Design the hub that joins a rocking lever to a one-way clutch on a 4 mm shaft. Heights are from the lever's underside, which is one thrust face; the hub's top is the other, at 12.5 mm. The lever is 1.5 mm steel with a 12 mm reamed hole, chamfered 0.2 mm on top and countersunk at 90 degrees to 13 mm below, and must be held without lash, with nothing proud of the underside. The clutch is a thin drawn cup, 8.01 mm across and 8 mm long with 0.9 mm end radii, pressed in flush with the top. It takes its roundness from a stiff N7 seat and must not bottom on a shoulder. Torque reaches 0.31 N m. Stay within 12 mm of the axis and 19 g. The arm works in room air, is handled and must not rust; 20,000 are needed yearly.

Everything here is round, so I turn it from bar. S235 is ductile enough to rivet, and nickel plating guards the outside against rust. The seat is plugged in the bath so that it keeps its size.

The seat is reamed right through at 7.981 mm, the low limit of 8 N7, so the cup meets no shoulder. A 0.5 mm chamfer leads it in. The boss round it is 12 mm across, leaving a 2 mm wall. Below, a 20 mm drum gives the lever a broad shoulder. At 22 mm it would add 3.6 g to the hub's 17 g and break the limit.

A 12.04 mm spigot, knurled to 12.3 mm, cuts into the lever's hole and carries torque without lash. Its rim starts 0.3 mm proud with a 10 mm bore, which gives 10.6 mm³ of metal. Riveting fills the 4.5 mm³ countersink flush, and the spare flows inward, closing the bore to 9.5 mm. The cup begins 4.5 mm up, away from that work.

The part in CadQuery (millimetres):

```python
"""Hub. Before riveting, the spigot ends in a straight rim that stands out below the plate."""

import cadquery as cq

PLATE_T = 1.5
DRUM_D = 20
DRUM_H = 7
DRUM_CHAMFER = 0.3
BOSS_D = 12
BOSS_H = 4
BOSS_CHAMFER = 0.5
ROOT_R = 0.2
SEAT_D = 7.981  # low limit of 8 N7, reamed right through: a drawn cup is held by its press fit alone, with no shoulder
SEAT_CHAMFER = 0.5
SEAT_DEBURR = 0.2  # at its lower end
DRUM_TOP = PLATE_T + DRUM_H
SPIGOT_D = 12.04  # before its straight knurl, whose crests rise to 12.3 and bite into the plate
RIVET_D = 13  # rim spread flush into a 90 degree countersink
RIM_STAND = 0.3  # below the plate before riveting: twice the metal that the countersink takes
RIM_BORE = 10  # before riveting
RELIEF_D = 9.5  # the rim's bore once the spare metal has flowed inward
RELIEF_H = 1
FLARE = 0.3  # cone left by the riveting tool
riveted = True


def rings_within(r, z):
    """Select the circular edges at height z that lie inside radius r."""
    return cq.selectors.BoxSelector((-r, -r, z - 0.1), (r, r, z + 0.1), boundingbox=True)


hub = (
    cq.Workplane("XY", origin=(0, 0, PLATE_T))
    .circle(DRUM_D / 2)
    .extrude(DRUM_H)
    .edges("%CIRCLE")
    .chamfer(DRUM_CHAMFER)
    .faces(">Z")
    .workplane()
    .circle(BOSS_D / 2)
    .extrude(BOSS_H)
    .faces(">Z")
    .edges()
    .chamfer(BOSS_CHAMFER)
    .faces("<Z")
    .workplane()
    .circle(SPIGOT_D / 2)
    .extrude(PLATE_T)
)
for shoulder in (PLATE_T, DRUM_TOP):
    hub = hub.edges(rings_within(RIVET_D / 2, shoulder)).fillet(ROOT_R)

if riveted:
    hub = hub.union(cq.Workplane(obj=cq.Solid.makeCone(RIVET_D / 2, RIVET_D / 2 - PLATE_T, PLATE_T)))
    hub = hub.cut(cq.Workplane(obj=cq.Solid.makeCone(RELIEF_D / 2 + FLARE, RELIEF_D / 2, FLARE)))
else:
    hub = hub.faces("<Z").workplane().circle(SPIGOT_D / 2).extrude(RIM_STAND)

relief = cq.Workplane("XY").circle((RELIEF_D if riveted else RIM_BORE) / 2).extrude(RELIEF_H, both=True)
hub = (
    hub.cut(relief)
    .faces(">Z")
    .workplane(origin=(0, 0, 0))
    .cskHole(SEAT_D, SEAT_D + 2 * SEAT_CHAMFER, 90)
)
hub = hub.edges(rings_within(SEAT_D / 2 + SEAT_DEBURR, RELIEF_H)).chamfer(SEAT_DEBURR)

result = hub
```
